Between the two spur stages that roll a robot's forearm, this shaft carries the driven wheel of the first stage and drives the second. Heights run from the inner face of the lower bearing: the bearings, 10 × 22 × 6 mm, occupy −6 to 0 and 34 to 40 mm. The carried wheel is 8 mm wide, from 24 to 32 mm, with a 12 mm bore and a keyway for a 3 × 3 × 6 mm key; the driven wheel is split, lies between 3 and 20 mm, and has 116 teeth of module 1 with −0.3 profile shift, 65.5 mm away. That wheel peaks at 90 N m, the ratio is 116:15, grease is present, and 1,500 shafts are needed yearly.

The wheel's 90 N m at 58 mm radius puts 1.55 kN on a small pinion. It is therefore cut into the shaft and made of 16MnCr5, case hardened for a hard flank over a tough core.

The ratio asks for 15 teeth, which would be undercut at standard proportions. A +0.3 shift avoids that and matches the wheel's −0.3, so the centre distance stays 65.5 mm. The teeth run from 2 to 24 mm and cover both halves of the split wheel.

Nothing beside the teeth is thicker than 12.4 mm, below the 13.1 mm root diameter, so the hob runs out freely. The wheel's seat is ground to 12.02 mm for a light press, with a 3 × 6 mm key seat against slip, and the pinion's end is its shoulder. The journals are 9.99 mm and slide into the bearings.

The part in FreeCAD (millimetres):

```python
"""J4 intermediate gear. The inner face of the lower bearing, height 0 in the brief, lies at z = -135 here; z runs the same way up."""

import math
import FreeCAD as App
import Part
from FreeCAD import Vector

LEAD_IN = 0.5
SNUG = 0.01

BACKLASH = 0.05
WHEEL_KEY, WHEEL_GRIP = (3, 6), 0.02  # key DIN 6885 A 3 x 3 x 6 and interference of an idler's wheel on its pinion shaft
WALL_X = (-101, -87)
CASE_FLOOR = -135
# Gears: module, teeth, low, high, shift
J4_SECOND = (1, 15, -133, -111, 0.3)
J4_FIRST = (1, 88, -111, -103, -0.2)
J4_IDLER_BEARING = (10, 22, 6)


def toothed(gear):
    """The teeth as a disc: each flank an arc through three points of the involute, each root fully rounded."""
    module, teeth, low, high, shift = gear
    pitch_r = module * teeth / 2
    tip = pitch_r + module * (1 + shift)
    angle = math.radians(20)
    base, root = pitch_r * math.cos(angle), tip - 2.25 * module
    foot = max(base, root + 0.3 * module)
    half = (module * (math.pi / 2 + 2 * shift * math.tan(angle)) - BACKLASH) / (2 * pitch_r) + math.tan(angle) - angle

    def polar(r, a):
        return Vector(r * math.cos(a), r * math.sin(a), low)

    def flank(tooth, hand, r):
        roll = math.acos(base / r)
        return polar(r, math.tau * tooth / teeth + hand * (half - math.tan(roll) + roll))

    edges, radii = [], (foot, (foot + tip) / 2, tip)
    for k in range(teeth):
        edges += [
            Part.Arc(*[flank(k, -1, r) for r in radii]).toShape(),
            Part.LineSegment(flank(k, -1, tip), flank(k, 1, tip)).toShape(),
            Part.Arc(*[flank(k, 1, r) for r in radii[::-1]]).toShape(),
            Part.Arc(flank(k, 1, foot), polar(root, math.tau * (k + 0.5) / teeth), flank(k + 1, -1, foot)).toShape(),
        ]
    return Part.Face(Part.Wire(edges)).extrude(Vector(0, 0, high - low))


def idler(bearing, pinion, wheel, low, high):
    """A pinion shaft with a keyed seat for its wheel, between bearings that end at low and begin at high. Nothing on it stands above the pinion's roots, so the hob runs out."""
    wheel_bore = bearing[0] + 2
    r, seat = (bearing[0] - SNUG) / 2, (wheel_bore + WHEEL_GRIP) / 2
    shoulder = bearing[0] / 2 + 1.2
    bottom, top = low - bearing[2], high + bearing[2]
    wheel_low, wheel_high = wheel[2:4]

    section = [
        (0, bottom), (r - LEAD_IN, bottom), (r, bottom + LEAD_IN), (r, low),
        (shoulder, low), (shoulder, wheel_low),
        (seat, wheel_low), (seat, high - 0.3), (seat - 0.3, high),
        (r, high), (r, top - LEAD_IN), (r - LEAD_IN, top), (0, top),
    ]
    points = [Vector(x, 0, z) for x, z in section]
    shaft = Part.Face(Part.makePolygon(points + points[:1])).revolve(Vector(0, 0, 0), Vector(0, 0, 1), 360)
    shaft = shaft.fuse(toothed(pinion)).removeSplitter()

    # key seat
    width, length = WHEEL_KEY
    key_middle = (wheel_low + wheel_high + 0.6) / 2
    floor = wheel_bore / 2 - 1.8
    key_seat = Part.makeBox(seat + 1 - floor, width, length, Vector(floor, -width / 2, key_middle - length / 2))
    along_x = [e for e in key_seat.Edges if e.BoundBox.YLength < 0.1 and e.BoundBox.ZLength < 0.1]
    return shaft.cut(key_seat.makeFillet(1.4, along_x))


result = idler(J4_IDLER_BEARING, J4_SECOND, J4_FIRST, CASE_FLOOR, WALL_X[0])
Part.show(result)
```
